A long, thin tube drives the tail rotor of a small helicopter from inside its boom. At each end this part couples the tube to a short stub shaft, and lets the tube float lengthwise and be pulled off the stub. Datum: the tube's end face.

- Tube: aluminium, 7.96 mm outside, 6 mm inside, with a 2.02 mm cross hole 8 mm from its end.
- Stub: a hexagon 5.94 mm across flats and 12 mm long. Its tip stands 1 mm from the tube's end, and its 8 mm collar lies 13 mm from it.
- Float: 1 mm each way.
- Duty: about 0.4 N m at 7,000 rpm.
- Room: it must pass through a 20 mm bore.
- Needed: 20 a year.

One end must be fixed to the tube and the other must slide, so the socket has two different bores in one 11 mm bar, 28 mm long.

The tube enters an 8 mm bore, 16 mm deep, and is bonded there. A 2 mm pin through both backs up the bond. At 0.4 N m it carries 0.4 / 0.008 = 50 N on each side, or 16 MPa.

The other 12 mm are a hexagon of 6.0 mm across flats, so the stub slides with 0.06 mm of play. The socket ends 1 mm short of the stub's collar, which gives the float. Even with the tube at the far end of it, 10 mm of hexagon stay engaged.

The hexagon measures 6.9 mm over its corners, less than the 8 mm bore, so a broach can run straight through. About 2 mm of wall remain at the corners. I choose 42CrMo4 because the hexagon's flats rub at every change of load; it is oiled against rust.

The model, in FreeCAD:

```python
"""Drive socket. Bonded and pinned on the drive tube, it slides on a stub's hexagon: the tube floats, and pulls off the stub.

z = 0 is the hexagon's open end, and +z runs toward the tube, whose end face (the datum) lies at z = 12."""

import math

import FreeCAD as App
import Part
from FreeCAD import Vector

BOND = 0.02
LEAD_IN = 0.3
STUB_HEX = 6
STUB_HEX_LENGTH = 12
SOCKET_D = 11
SOCKET_LENGTH = 28
SOCKET_PIN = 20
DRIVE_TUBE_D = 8
Y = Vector(0, 1, 0)
Z = Vector(0, 0, 1)


def bore(d, depth, origin, z=Z):
    return Part.makeCylinder(d / 2, depth, origin - z * depth, z)


def fit_bore(d, depth, origin, z=Z):
    """A reamed or bored hole with a lead-in."""
    base = origin - z * LEAD_IN
    lead_in = Part.makeCone(d / 2, d / 2 + LEAD_IN, LEAD_IN, base, z)
    return bore(d, depth - LEAD_IN, base, z).fuse(lead_in)


part = Part.makeCylinder(SOCKET_D / 2, SOCKET_LENGTH)
part = part.cut(fit_bore(DRIVE_TUBE_D, SOCKET_LENGTH - STUB_HEX_LENGTH, Vector(0, 0, SOCKET_LENGTH)))

corner_r = STUB_HEX / 2 / math.cos(math.pi / 6)
corners = [
    Vector(corner_r * math.cos(i * math.pi / 3), corner_r * math.sin(i * math.pi / 3), 0)
    for i in range(6)
]
hexagon = Part.Face(Part.makePolygon(corners + corners[:1]))
part = part.cut(hexagon.extrude(Z * STUB_HEX_LENGTH))

part = part.cut(bore(2 + BOND, 2 * SOCKET_D, Vector(0, SOCKET_D, SOCKET_PIN), Y))

result = part.removeSplitter()
Part.show(result)
```
